A toy boxer's head must rock back when punched, and this piece carries it. The chest has a flat front face with two 2.4 mm sockets, one 4.4 mm above the other; a 2 mm trim plate with matching holes lies between. From the chest face and the lower socket, the head's pivot is 4.6 mm forward and 18.2 mm up: a 2.55 mm pin fixed across two lugs, there 4.7 mm apart.

The head weighs about 7 g and swings from rest to 40 degrees back. At rest the lugs' front edges, 2.6 to 7.2 mm above the pin and 1.0 to 1.3 mm ahead of it, need something to lean on. At 40 degrees a slot edge in the head's floor arrives 2.1 mm behind a line running down and back from the pin, 15.5 degrees off vertical. A 1.2 mm round rib inside the head sits 10 mm from the pin, 40 degrees above horizontal to the rear. The head should be held at rest by about 5 N mm. 60,000 a year.

Three jobs meet at one pin: carrying the head, stopping it at both ends and holding it at rest. All of them fit in one side profile, so a single ABS moulding parted in the robot's middle plane does it with no extra spring.

A 4.2 mm post runs from the pivot down the stated line, so its rear face is the 40 degree stop. A bar 8.8 mm wide above the pin reaches across both lugs for the forward stop. The eye is 4.3 mm wide between lugs 4.7 mm apart, with a 2.65 mm hole.

For the catch, a mast rises 14.2 mm above the pin and a leaf hangs from it, 1 to 1.3 mm thick and about 9.5 mm long. Its nose overlaps the rib by 0.35 mm, which strains the leaf by 1.5 × 1.27 × 0.35 / 9.5² = 0.7%, low enough for ABS to repeat. The 5 N mm is an estimate to be tested. Two ribbed pegs pass through the trim plate and 3.2 mm into the chest.

The model, in FreeCAD:

```python
"""Neck, in the robot's place: x across, y to the rear, z up. The chest's face is at y = -7, the lower socket at z = 104 and the pin at y = -11.6, z = 122.2.
NECK_PIN (from the head's centre) and NOD_RIB are given in the upright head, which is then pitched 20 degrees forward."""

import math
import FreeCAD as App
import Part
from FreeCAD import Vector

DRAFT = 1
BORE_DRAFT = 0.5
TIGHT, RIB, CORE_PLAY = 0.095, 0.4, 0.16  # a peg's crush ribs over its socket, their width, and the socket over the peg's core
FINE_PLAY = 0.15
LEAD = 0.3  # lead-in on pegs, sockets and bores
SMALL_PEG = 2.4
CHEST_FRONT = -7
NECK_PEGS = (104, 108.4)
HEAD_PITCH = 20
HEAD_CENTRE = (0, -15, 128)
NECK_PIN, NECK_PIN_D, NECK_RAKE = (1.2, -6.6), 2.6, -4.5  # the head's weight lies 26 degrees ahead of this pin, and past centre when it is tipped
NOD_RIB, NOD_RIB_D, NOD_CATCH, NOD_LEAF, MAST = (10, 20), 1.2, 0.35, 1, 14.2  # a leaf on the neck catches this rib (radius and angle from the pin) and holds the head down with 5 N mm
X, Y, Z = Vector(1, 0, 0), Vector(0, 1, 0), Vector(0, 0, 1)


def polar(r, angle, centre=(0, 0)):
    return centre[0] + r * math.cos(math.radians(angle)), centre[1] + r * math.sin(math.radians(angle))


def swung(point, angle, centre=(0, 0)):
    return polar(math.hypot(*point), math.degrees(math.atan2(point[1], point[0])) + angle, centre)


def outline(*corners):
    """A flat face with straight sides."""
    return Part.Face(Part.makePolygon([*corners, corners[0]]))


def slab(corners, half, draft=DRAFT):
    """Corners (y, z), anticlockwise, extruded to both sides of x = 0 and drafted away from that level."""
    mid = [Vector(0, y, z) for y, z in corners]
    inset = half * math.tan(math.radians(draft))
    normals = [X.cross(b - a).normalize() for a, b in zip(mid, mid[1:] + mid[:1])]
    shifts = [(m + n) * (inset / (1 + m.dot(n))) for m, n in zip(normals[-1:] + normals[:-1], normals)]
    low = [p + s - X * half for p, s in zip(mid, shifts)]
    high = [p + s + X * half for p, s in zip(mid, shifts)]
    faces = [outline(*low), outline(*high)]
    for a, b in ((low, mid), (mid, high)):
        faces += [outline(a[i - 1], a[i], b[i], b[i - 1]) for i in range(len(mid))]
    return Part.Solid(Part.Shell(faces))


def turned(base, way, profile):
    """A revolve about the line from base along way (X or Y); profile: (diameter, distance from base)."""
    corners = [base + way * s + Z * (d / 2) for d, s in profile]
    return outline(base + way * profile[0][1], *corners, base + way * profile[-1][1]).revolve(base, way, 360)


def taper(length, draft):
    return 2 * abs(length) * math.tan(math.radians(draft))


def post(a, b, d, half):
    """A drafted bar from a to b (y, z), widest at x = 0, with a round end at a."""
    a, b = Vector(0, *a), Vector(0, *b)
    side = X.cross(b - a).normalize()
    wide, narrow = side * (d / 2), side * ((d - taper(half, DRAFT)) / 2)
    low, high = a - X * half, a + X * half
    bar = outline(low + narrow, a + wide, high + narrow, high - narrow, a - wide, low - narrow).extrude(b - a)
    end = outline(low, low + narrow, a + wide, high + narrow, high).revolve(a, X, 180)
    return bar.fuse(end)


def boss(at, d, half, edge=0.4):
    """A drafted drum along x, widest at x = 0; its ends are chamfered."""
    small = d - taper(half, DRAFT)
    return turned(Vector(0, *at), X, [(small - 2 * edge, -half), (small, edge - half), (d, 0), (small, half - edge), (small - 2 * edge, half)])


def peg(z, d, root, tip, draft=BORE_DRAFT):
    """A round core with four raised ribs, which crush in a socket of d, so that the boss round it is hardly stretched."""
    base = Vector(0, 0, z)
    small = d - taper(tip - LEAD - root, draft)
    crests = turned(base, Y, [(d + TIGHT, root), (small + TIGHT, tip - LEAD), (small + TIGHT - 2 * LEAD, tip)])
    core = turned(base, Y, [(d - CORE_PLAY + taper(LEAD, draft), root - LEAD), (small - CORE_PLAY - taper(2 * LEAD, draft), tip + LEAD)])
    length = tip - root + 2 * LEAD
    ribs = [Part.makeBox(2 * a, length, 2 * b, Vector(-a, root - LEAD, z - b)) for a, b in ((d, RIB / 2), (RIB / 2, d))]
    return core.multiFuse(ribs).common(crests).removeSplitter()


def pin_hole(at, d, mouth, floor):
    way = math.copysign(LEAD, floor - mouth)
    return turned(Vector(0, *at), X, [(d + 2 * LEAD, mouth), (d, mouth + way), (d, floor)])


HEAD_HINGE = swung(NECK_PIN, HEAD_PITCH, HEAD_CENTRE[1:])
NECK_FRONT, NECK_POST = CHEST_FRONT - 2, 4.2

rake = HEAD_PITCH + NECK_RAKE
root = polar(9.8, rake - 90, HEAD_HINGE)
neck = post(root, HEAD_HINGE, NECK_POST, 2.1)
drum = boss(HEAD_HINGE, 5.6, 2.15)
foot = slab([(NECK_FRONT, 101.8), (NECK_FRONT, 111.4), (root[0], root[1] + 1), (root[0] - 2.6, root[1]), (-12.6, 108), (-11.6, 101.8)], 2)

(r, angle), (y, z) = NOD_RIB, HEAD_HINGE
face, at = r - NOD_RIB_D / 2, angle + HEAD_PITCH
nose = [polar(face - 0.3, at + 2), polar(face + NOD_CATCH, at - 4.8), polar(face - 0.35, at - 10.2), polar(face - 0.3 - NOD_LEAF, at - 10.6)]
mast = [(1.1, 2), (-2.5, 0.8), (-2.5, 6.8), (-1, MAST), (3, MAST), *nose, polar(face - 0.3 - NOD_LEAF, at + 4), (2.2, MAST - 1.3), (1.1, MAST - 1.3)]
leaf = slab([(y + u, z + v) for u, v in reversed(mast)], 1.6, 0.5)
stop = slab([swung(p, HEAD_PITCH, HEAD_HINGE) for p in ((-1, 4.8), (0.44, 4.4), (0.98, 6.4), (-0.4, 6.8))], 4.4, 0.5)  # forward stop, which the head's lugs rest on
pegs = [peg(level, SMALL_PEG, NECK_FRONT - 0.3, CHEST_FRONT + 3.2) for level in NECK_PEGS]

for feature in (drum, foot, leaf, stop, *pegs):
    neck = neck.fuse(feature).removeSplitter()
neck = neck.cut(pin_hole(HEAD_HINGE, NECK_PIN_D - 0.1 + FINE_PLAY, 2.15, -3))

result = neck.removeSplitter()
Part.show(result)
```
